This part shields the four 63 mm propellers of an indoor camera drone and is its hull; the loaded craft weighs 355 g and may hit walls at 3 m/s. From the craft's centre on the floor (x left, y rear, z up, mm), rotors stand at (±46, ±38.5) with blade tips at z 5 to 10, and M2 screws hold a motor deck at z 24 on (±11.5, −25) and (±8.8, 48.3), a tail cap at z 24 on (±8.8, 58.7), a belly plate at z 5 on (±16.9, −59.9), (±15.6, −18.6) and (±8.8, 58.7), and a tail board at z 14.4 on (±8.4, 65.6), its rear sockets at x 3.7 and −5.7, z 12.75. A battery plug stands at (0, 62.3, 15.4), 1.5 mm motor leads pass under the deck at mid-length, a battery strap runs under it between 21 x 3.3 deck slots at (±20.9, 4), the nose, up to 13 out between the front bands and free to float 0.8 any way, slides in from the front with screw heads up to 9.5 out at z 8, and each side shows a 4 x 1.1 light strip; 5,000 a year.

Wall impacts call for a tough plastic, and the light strips for one that lets light through, so I use smoke-tinted polycarbonate. At 5,000 a year one injection mould can make the ducts, bay, tray and feet together, with no joints between them.

- **Ducts:** 66 mm bores leave 1.5 mm at the blade tips. The wall is about 1.3 mm, and the mouth flares at the top, where air enters.
- **Outer bands:** each has an upward-open channel about 1.5 mm wide and 4.7 mm deep, so a strip drops in from above.
- **Posts:** they are 5.4 to 5.7 mm across at their thick ends, with 3 mm seats for brass inserts. The front deck posts end at z 18 and hang on the bay walls, so the nose's screw heads pass below them.
- **Bay walls:** these are lowered to z 22 at mid-length, which gives the 1.5 mm leads a 2 mm gap. Under the strap's slots they are lower still, at z 19.4 to 20.2.
- **Tooling:** walls have 0.6° of draft. Only the rear socket openings need a slide. The front deck posts cover the bay wall from above, so the lower mould half forms it there, and a wall that leaned like the rest of the bay would have a 0.14 mm undercut. Under these posts the wall therefore leans 0.6° the other way from z 18 down, which takes 0.31 mm off its foot and leaves 1.36 mm.

The model, in CadQuery:

```python
"""Guard."""

from math import atan2, cos, degrees, radians, sin, sqrt, tan
import cadquery as cq

MOTOR_X, MOTOR_Y = 46, 38.5  # 120 on the diagonal
DECK = 26.5  # top of the motor plate
PLATE_T = 2.5
UNDER_DECK = DECK - PLATE_T
BELLY = 5  # lower edge of the ducts, top of the bottom plate
DRAFT = 0.6
LEAN = tan(radians(DRAFT))
INSERT_D, INSERT_L, BOSS_D = 3, 3, 5.4
NOSE_POST, REAR_POST, TAIL_POST = (11.5, -25), (8.8, 48.3), (8.8, 58.7)
RING_POST, BAY_POST = (16.9, -59.9), (15.6, -18.6)  # short posts for the bottom plate
NOSE_POST_FOOT = 18  # the nose posts hang on the bay's walls, and the nose's screw heads pass under them
BORE_R, DUCT_R, LIP_R, RING_R = 33, 34.3, 36.2, 39
RING_TOP, RING_UNDER, FLARE_Z, PARTING = 14.7, 8.9, 9, 13.7
FLARE = [(BORE_R - 0.3, FLARE_Z - 1.5), (BORE_R + 0.75, 12.4, 7), (35.3, RING_TOP)]
WAIST_R, SKIRT_Z, SKIRT_T = 24, 6.1, 1.3
WAIST_X = MOTOR_X + sqrt((RING_R + WAIST_R) ** 2 - MOTOR_Y**2)
WAIST_ANGLE = degrees(atan2(MOTOR_Y, WAIST_X - MOTOR_X))
CHANNEL_R, CHANNEL_W, CHANNEL_Z, CHANNEL_END, CHANNEL_LEAD_IN = 36.95, 1.5, 10, 143, 0.25  # the light strip's channel
STRIP_END, STRIP_WAY_Y = CHANNEL_END - 6, 61.6  # the strip's leads enter the bay through a notch
FOOT_ANGLE, FOOT_W, FOOT_TOP_W = 54.5, 20, 25
BAY_X, BAY_R, BAY_FRONT, BAY_REAR, WALL = 22, 34.7, -31, 64, 1.4
TAIL_X, TAIL_END, TRAY_Z, TRAY_FLOOR, TRAY_TOP = 12.5, 77.8, 9.8, 10.8, 16.5
WIRE_GAP = (-17, 18.5, 22)  # the side walls end lower here, for the motor leads
STRAP_GAP_Z = 20.2  # and lower still under the strap slots, where they slope inward
NOSE_GAP_X, TAIL_CORNER = 13.9, 1  # the rings' bands end here beside the nose
BRIDGE_W, WAIST_WEB_X, COVE_X, WEB_BLEND = 3.6, 65.2, 26.4, 1.8
USB_X = 3.7
AUX_X = -5.7
PORT_Z = 12.75
TAIL_BOARD_POST = (8.4, 65.6)
STRAP_SLOT, STRAP_AT = (21, 3.3), (20.9, 4)
XT30_Z = 15.4
LEAD_WAY_Z = 6.6  # between the ledges the tray's floor slopes down at 45 degrees to this height, for the leads
LEDGE = [(4.1, 59.9), (7.2, 59.4), (9.2, 61.2), (8.6, 61.7), (5.5, 61.7), (5.5, 64.8), (4.1, 64.8)]
ROTORS = {"front left": (1, -1, 1, 95), "front right": (-1, -1, -1, 96), "rear left": (1, 1, -1, 113), "rear right": (-1, 1, 1, 24)}  # side, end, hand, blade angle
TAIL_BOARD_Z = 14.4
BOARD_TONGUE = (7.6, 77.1)


def anticlockwise(corners):
    return corners if sum(a[0] * b[1] - a[1] * b[0] for a, b in zip(corners, corners[1:] + corners)) > 0 else corners[::-1]


def outline(base, corners):
    """A closed wire on a workplane through corners (x, y) or (x, y, radius), each rounded by its radius."""
    corners = anticlockwise(corners)
    points, ends = [cq.Vector(c[0], c[1]) for c in corners], []
    for k, corner in enumerate(corners):
        p, r = points[k], corner[2] if len(corner) > 2 else 0
        a, b = (points[k - 1] - p).normalized(), (points[(k + 1) % len(points)] - p).normalized()
        half = a.getAngle(b) / 2
        ends.append((p + a * (r / tan(half)), p + (a + b).normalized() * (r / sin(half) - r), p + b * (r / tan(half))) if r else (p, p, p))
    last = ends[-1][2]
    wire = base.moveTo(last.x, last.y)
    for start, middle, end in ends:
        if (start - last).Length > 1e-5:
            wire = wire.lineTo(start.x, start.y)
        if (start - end).Length > 1e-5:
            wire = wire.threePointArc((middle.x, middle.y), (end.x, end.y))
        last = end
    return wire.close()


def inset(corners, by):
    """The corners of an outline that lies so much further in."""
    corners, out = anticlockwise(corners), []
    for before, c, after in zip(corners[-1:] + corners, corners, corners[1:] + corners):
        a, b = (cq.Vector(p[1] - q[1], q[0] - p[0]).normalized() for p, q in ((before, c), (c, after)))
        move = (a + b) * (by / (1 + a.dot(b)))
        out.append((c[0] + move.x, c[1] + move.y, *c[2:]))
    return out


def flipped(corners):
    return [(-c[0], *c[1:]) for c in reversed(corners)]


def both(half):
    """The corners of a left half, followed by those of the right."""
    return half + [c for c in flipped(half) if c[0]]


def pair(x, y):
    return [(x, y), (-x, y)]


def polar(radius, angle, about=(0, 0)):
    return about[0] + radius * cos(radians(angle)), about[1] + radius * sin(radians(angle))


def level(z):
    """A horizontal workplane at a height."""
    return cq.Workplane("XY", origin=(0, 0, z))


def together(*parts):
    """Several parts on one stack, to be joined or cut in one go."""
    return cq.Workplane().newObject([solid for part in parts for solid in part.solids().vals()])


def prism(base, corners, amount, taper=0, both_ways=False):
    """An outline extruded from a workplane; taper draws its sides in by that angle."""
    if taper:
        far = inset(corners, abs(amount) * tan(radians(taper)))
        return outline(outline(base, corners).workplane(offset=amount), far).loft(ruled=True)
    return outline(base.workplane(offset=-amount * both_ways), corners).extrude(amount * (1 + both_ways))


def turned(corners, about=(0, 0), start=0, end=360):
    """A section (radius, z) revolved about an upright axis."""
    ring = outline(cq.Workplane("XZ"), corners).revolve(end - start, (0, 0, 0), (0, 1, 0))
    return ring.rotate((0, 0, 0), (0, 0, 1), start).translate((*about, 0))


def pin(at, d, z0, z1):
    """A drafted round from z0, where it has the diameter d, narrowing toward z1."""
    return turned([(0, z0), (d / 2, z0), (d / 2 - LEAN * abs(z1 - z0), z1), (0, z1)], at)


MOTORS = [(side * MOTOR_X, end * MOTOR_Y) for side, end, _, _ in ROTORS.values()]
CENTRE = (MOTOR_X, MOTOR_Y)


def bore(at):
    return turned([(0, BELLY - 1), (BORE_R - LEAN, BELLY - 1), (BORE_R + LEAN * (DECK - BELLY), DECK), (0, DECK)], at)


def channel():
    """The light strip's channel round one ring and half the waist, with a lead-in at its mouth."""
    w0, w1 = CHANNEL_W / 2 - 0.05, CHANNEL_W / 2 + 0.02
    wall = [(w0, CHANNEL_Z), (w1, RING_TOP - 0.4), (w1 + CHANNEL_LEAD_IN, RING_TOP + 0.1), (w1 + CHANNEL_LEAD_IN, RING_TOP + 1)]
    section = [(CHANNEL_R + w, z) for w, z in both(wall)]
    return [turned(section, CENTRE, -WAIST_ANGLE, CHANNEL_END), in_waist(section)]


def in_waist(section, angle=WAIST_ANGLE):
    return turned([(RING_R + WAIST_R - c[0], *c[1:]) for c in section], (WAIST_X, 0), 180 - angle, 180)


def waist_window():
    """The channel is wider at the waist, where a finger presses the strip home."""
    return in_waist([(CHANNEL_R - 2.1, PARTING), (CHANNEL_R, PARTING), (CHANNEL_R, RING_TOP + 1), (CHANNEL_R - 2.2, RING_TOP + 1)], 21)


def web_blend(x, way):
    """The round corner between a web's edge at x and the duct's lip; the opening lies that way along x."""
    lip = lambda x, r: (x, MOTOR_Y - sqrt(r**2 - (x - MOTOR_X) ** 2))
    edge, root = x + way * 0.1, x - way * 0.5
    corner, tip = lip(edge, LIP_R), lip(edge + way * 2 * WEB_BLEND, LIP_R - 0.15)
    return prism(level(PARTING), [(root, 0), (edge, 0), (*corner, WEB_BLEND), tip, (tip[0], tip[1] + 0.5), (root, corner[1] + 0.6)], RING_TOP - PARTING)


def ring_quarter():
    """One duct with its outer band, foot and skirt, and its share of the webs."""
    outer = lambda z: RING_R - LEAN * (PARTING - z)
    band = [(DUCT_R - 0.3, RING_UNDER), (outer(RING_UNDER), RING_UNDER), (RING_R, PARTING), (RING_R - 0.05, RING_TOP, 0.6), (DUCT_R - 0.3, RING_TOP)]
    skirt = [(outer(0) - SKIRT_T + 0.15, 0), (outer(0), 0), (outer(RING_UNDER), RING_UNDER), (RING_R - SKIRT_T - 0.1, RING_UNDER)]
    radial = lambda angle: cq.Workplane(cq.Plane((*polar(30, angle, CENTRE), 0), (*polar(1, angle + 90), 0), (*polar(1, angle), 0)))
    foot = both([(FOOT_W / 2, 0, 2.5), (FOOT_TOP_W / 2, RING_UNDER, 4), (FOOT_TOP_W, RING_UNDER), (FOOT_TOP_W, RING_TOP)])
    ramp = [(-12, SKIRT_Z), (-1.6, SKIRT_Z, 3), (1.4, RING_UNDER, 3), (12, RING_UNDER), (12, 20), (-12, 20)]
    body = turned([(BORE_R - 1, BELLY), (DUCT_R, BELLY), (DUCT_R + 0.1, FLARE_Z + 0.5), (LIP_R, PARTING), (LIP_R - 0.03, RING_TOP), (BORE_R - 1, RING_TOP)], CENTRE)
    beside_nose = [(NOSE_GAP_X + 0.1, BELLY), (100, BELLY), (100, DECK), (NOSE_GAP_X + 0.15, DECK), (NOSE_GAP_X, PARTING)]
    ring_band = turned(band, CENTRE, -WAIST_ANGLE, 160).intersect(prism(cq.Workplane("XZ"), beside_nose, 100, both_ways=True))
    body = body.union(together(ring_band, in_waist(band)))
    body = body.union(turned(skirt, CENTRE, FOOT_ANGLE - 30, FOOT_ANGLE + 30).intersect(prism(radial(FOOT_ANGLE), foot, 12)))
    deep = [(r, max(z, SKIRT_Z)) for r, z in [(skirt[3][0] + 0.08, 0), (outer(SKIRT_Z), 0), *skirt[2:]]]
    run_out = turned(deep, CENTRE, -15, 5).intersect(prism(radial(-5), ramp, 12))
    body = body.union(together(turned(deep, CENTRE, -WAIST_ANGLE, -15), in_waist(deep), run_out))
    # web at the waist, bridge between the ducts, and the cove that runs up the bay's side wall
    across = lambda corners, y: prism(cq.Workplane("XZ", origin=(0, y, 0)), corners, y)
    x0, x1 = MOTOR_X - BRIDGE_W / 2, MOTOR_X + BRIDGE_W / 2
    return (
        body.union(across([(WAIST_WEB_X, RING_TOP), (WAIST_WEB_X + 0.1, PARTING - 1.2), (69, PARTING - 1.2), (69, RING_TOP)], 13))
        .union(across([(x0, RING_TOP), (x0, PARTING), (x1 - 1.5, PARTING), (x1 - 1.35, BELLY), (x1 - 0.15, BELLY), (x1, RING_TOP)], 5.2))
        .union(across([(BAY_X - 0.5, 18.5), (BAY_X - 0.5, PARTING - 0.7), (COVE_X, PARTING - 0.7), (COVE_X + 0.05, RING_TOP), (BAY_X + 0.3, RING_TOP, 3.4), (BAY_X - 0.2, 18.5)], 17))
        .union(together(web_blend(COVE_X, 1), web_blend(x0, -1), web_blend(x1, 1), web_blend(WAIST_WEB_X, -1)))
        .cut(turned([(0, FLARE[0][1]), *FLARE, (37.5, 20), (0, 20)], CENTRE))
        .cut(together(*channel()))
        .cut(waist_window())
    )


BAY_PLAN = both([(BAY_X, BAY_FRONT), (BAY_X, 24), (15, 38.5), (13.4, 42), (TAIL_X, 48), (TAIL_X, BAY_REAR)])


def bay_room():
    """The room between the ducts, open at the top, at the bottom and toward the nose."""
    x, rear = BAY_X - WALL - 0.15, TAIL_X - WALL - 0.15
    plan = both([(x, BAY_FRONT - 0.3), (x, 24), (13, 38.5), (rear, 41), (rear, BAY_REAR - WALL)])
    return prism(level(BELLY - 1), plan, DECK - BELLY + 1, -DRAFT).cut(together(*[pin(at, 2 * BAY_R, BELLY - 2, DECK + 1) for at in MOTORS]))


def tray_room():
    x, end = TAIL_X - WALL - 0.1, TAIL_END - 1.2
    tongue = [(AUX_X + a * (BOARD_TONGUE[0] / 2 + 0.2), y) for a, y in ((1, end - 1), (1, BOARD_TONGUE[1] + 0.1), (-1, BOARD_TONGUE[1] + 0.1), (-1, end - 1))]
    wall, rise = BAY_REAR - WALL, TRAY_TOP - LEAD_WAY_Z
    slope = prism(cq.Workplane("YZ"), [(wall - 1, LEAD_WAY_Z - 1), (wall + rise, TRAY_TOP), (wall - 1, TRAY_TOP)], x, both_ways=True)
    return (
        prism(level(TRAY_FLOOR), both([(x, BAY_REAR - 3), (x, end)]), DECK - TRAY_FLOOR, -DRAFT)
        .union(prism(level(TAIL_BOARD_Z - 0.1), tongue, TRAY_TOP - TAIL_BOARD_Z + 1, -DRAFT))
        .union(slope.intersect(prism(level(BELLY), both([(LEDGE[0][0], wall - 2), (LEDGE[0][0], end)]), TRAY_TOP - BELLY, -DRAFT)))
    )


def ports():
    """Openings of the USB-C socket (8.94 x 3.26) and the JST SH socket, drafted for a slide."""
    face = cq.Plane((0, TAIL_END - 2, PORT_Z), (-1, 0, 0), (0, 1, 0))
    window = lambda x, w, h, r: prism(cq.Workplane(face), [(-x + a * w / 2, b * h / 2, r) for a, b in ((1, 1), (-1, 1), (-1, -1), (1, -1))], 3, -DRAFT)
    return [window(USB_X, 9.4, 3.7, 1.5), window(AUX_X, 6.5, 3.7, 0.3)]


def notch(at, w, h, length):
    """A round-topped notch in a wall's lower edge."""
    corners = [(-w / 2 - 0.06, -1), (w / 2 + 0.06, -1), (w / 2, h, w / 2 - 0.1), (-w / 2, h, w / 2 - 0.1)]
    return prism(cq.Workplane("YZ", origin=at), corners, length, both_ways=True)


def strip_drop():
    """The slot in the channel's floor through which the strip's leads leave."""
    return turned([(CHANNEL_R + a * 0.65, z) for a, z in ((-1, RING_UNDER), (1, RING_UNDER), (1, CHANNEL_Z), (-1, CHANNEL_Z))], CENTRE, STRIP_END + 0.5, CHANNEL_END - 0.2)


def make_guard():
    blend = [(TAIL_X - 0.5, 51), (18.5, 64.5), polar(RING_R - 0.1, 138, CENTRE), (TAIL_X + 0.2, 60.4, 1.6), (TAIL_X - 0.2, BAY_REAR - 0.2), (TAIL_X - 0.5, BAY_REAR - 0.2)]
    rings = (
        ring_quarter()
        .mirror("XZ", union=True)
        .union(prism(level(RING_UNDER), blend, RING_TOP - RING_UNDER, DRAFT))
        .union(pin(RING_POST, BOSS_D, RING_UNDER + 0.1, BELLY))
        .cut(channel()[0])
        .cut(strip_drop())
        .mirror("YZ", union=True)
    )
    # bay walls and the tail's tray
    tray_plan = both([(TAIL_X, 60), (TAIL_X, TAIL_END, TAIL_CORNER)])
    body = prism(level(PARTING), BAY_PLAN, UNDER_DECK - PARTING, DRAFT).union(prism(level(PARTING), BAY_PLAN, BELLY - PARTING, DRAFT))
    for to in (TRAY_TOP, BELLY):
        body = body.union(prism(level(PARTING), tray_plan, to - PARTING, DRAFT))
    under_tray = prism(cq.Workplane("YZ"), [(BAY_REAR, BELLY - 1), (BAY_REAR + 0.05, BELLY + 1), (68, TRAY_Z, 3), (80, TRAY_Z), (80, BELLY - 1)], 14, both_ways=True)
    body = body.cut(under_tray).union(rings)
    body = body.cut(together(*[bore(at) for at in MOTORS], bay_room(), tray_room()))
    y0, y1, z = WIRE_GAP
    body = body.cut(prism(cq.Workplane("YZ"), [(y0, z), (y1, z), (y1 + 0.5, DECK), (y0 - 0.5, DECK)], 24, both_ways=True))
    slope = [(BAY_X - 2, STRAP_GAP_Z - 1.2), (BAY_X + 1, STRAP_GAP_Z + 0.6), (BAY_X + 1, DECK), (BAY_X - 2, DECK)]
    for corners in (slope, flipped(slope)):
        body = body.cut(prism(cq.Workplane("XZ", origin=(0, STRAP_AT[1], 0)), corners, STRAP_SLOT[0] / 2, both_ways=True))
    body = body.cut(prism(cq.Workplane("YZ"), [(BAY_REAR - 2, DECK), (BAY_REAR - 2, UNDER_DECK), (BAY_REAR - 0.3, UNDER_DECK, 1.5), (BAY_REAR - 0.1, TRAY_TOP), (70, TRAY_TOP), (70, DECK)], 14, both_ways=True))
    # posts, cored for their screws, with seats for the inserts; the tail board's cores are blind
    posts = [(NOSE_POST, BOSS_D, NOSE_POST_FOOT, UNDER_DECK), (REAR_POST, BOSS_D + 0.3, BELLY, UNDER_DECK), (TAIL_POST, BOSS_D + 0.3, BELLY, UNDER_DECK),
             (BAY_POST, BOSS_D, BELLY, BELLY + INSERT_L + 1), (TAIL_BOARD_POST, BOSS_D, TRAY_FLOOR - 0.5, TAIL_BOARD_Z)]
    body = body.union(together(*[pin(at, *sizes) for post, *sizes in posts for at in pair(*post)]))
    for side in (1, -1):  # two ledges carry the battery plug, and ribs tie the posts to the walls
        body = body.union(prism(level(BELLY), [(side * x, y) for x, y in LEDGE], XT30_Z - BELLY, DRAFT).cut(under_tray))
        x, y = TAIL_BOARD_POST
        tie = [(LEDGE[-1][0] + 0.6, y - BOSS_D / 2 + 0.1), (TAIL_X - 0.8, y - BOSS_D / 2 + 0.1), (TAIL_X - 0.8, y + BOSS_D / 2 - 0.1), (x, y + BOSS_D / 2 - 0.1), (LEDGE[-1][0] + 0.6, y - 1.4)]
        body = body.union(prism(level(TRAY_FLOOR - 0.5), [(side * a, b) for a, b in tie], TAIL_BOARD_Z - TRAY_FLOOR + 0.5, DRAFT))
        rib = [(side * x, y) for x, y in ((11, -27.5), (13.9, -28.6), (15.9, -23.4), (12.4, -22.6))]
        body = body.union(prism(level(NOSE_POST_FOOT), rib, UNDER_DECK - NOSE_POST_FOOT, DRAFT))
        # the lower mould half forms the wall under the nose post, so the wall leans the other way there
        under_post = prism(level(NOSE_POST_FOOT), inset(rib, -0.2), BELLY - 1 - NOSE_POST_FOOT, -DRAFT)
        body = body.cut(under_post.cut(pin((side * MOTOR_X, -MOTOR_Y), 2 * BAY_R - 0.2, DECK + 1, BELLY - 2)))
    body = body.cut(together(*post_cores()))
    # notches for cable ties and for the light strips' leads
    body = body.cut(together(*[notch((side * x, 0, BELLY), 2.2, 3.6, 2) for side in (1, -1) for x in (BAY_X - 0.7, MOTOR_X + 1)]))
    body = body.cut(together(*[notch((side * TAIL_X, STRIP_WAY_Y, BELLY), 1.9, 2.8, 1.9) for side in (1, -1)]))
    return body.cut(together(*ports()))


def post_cores():
    r, clear, out = INSERT_D / 2, 1.25, []
    head = [(clear + 0.1, UNDER_DECK - INSERT_L), (r, UNDER_DECK - INSERT_L), (r, UNDER_DECK), (0, UNDER_DECK)]
    foot = [(0, BELLY), (r, BELLY), (r, BELLY + INSERT_L), (clear + 0.05, BELLY + INSERT_L)]
    out += [turned([(0, BELLY), (clear + 0.08, BELLY), (clear, PARTING - 2), *head], at) for at in pair(*REAR_POST)]
    out += [turned([*foot, (clear, PARTING - 2), *head], at) for at in pair(*TAIL_POST)]
    out += [turned([*foot, (clear, BELLY + INSERT_L + 1), (0, BELLY + INSERT_L + 1)], at) for at in pair(*BAY_POST) + pair(*RING_POST)]
    out += [turned([(0, NOSE_POST_FOOT), (clear, NOSE_POST_FOOT), *head], at) for at in pair(*NOSE_POST)]
    seat = TAIL_BOARD_Z - INSERT_L
    return out + [turned([(0, seat - 0.8), (clear, seat - 0.8), (clear, seat), (r, seat), (r, TAIL_BOARD_Z), (0, TAIL_BOARD_Z)], at) for at in pair(*TAIL_BOARD_POST)]


result = make_guard()
```
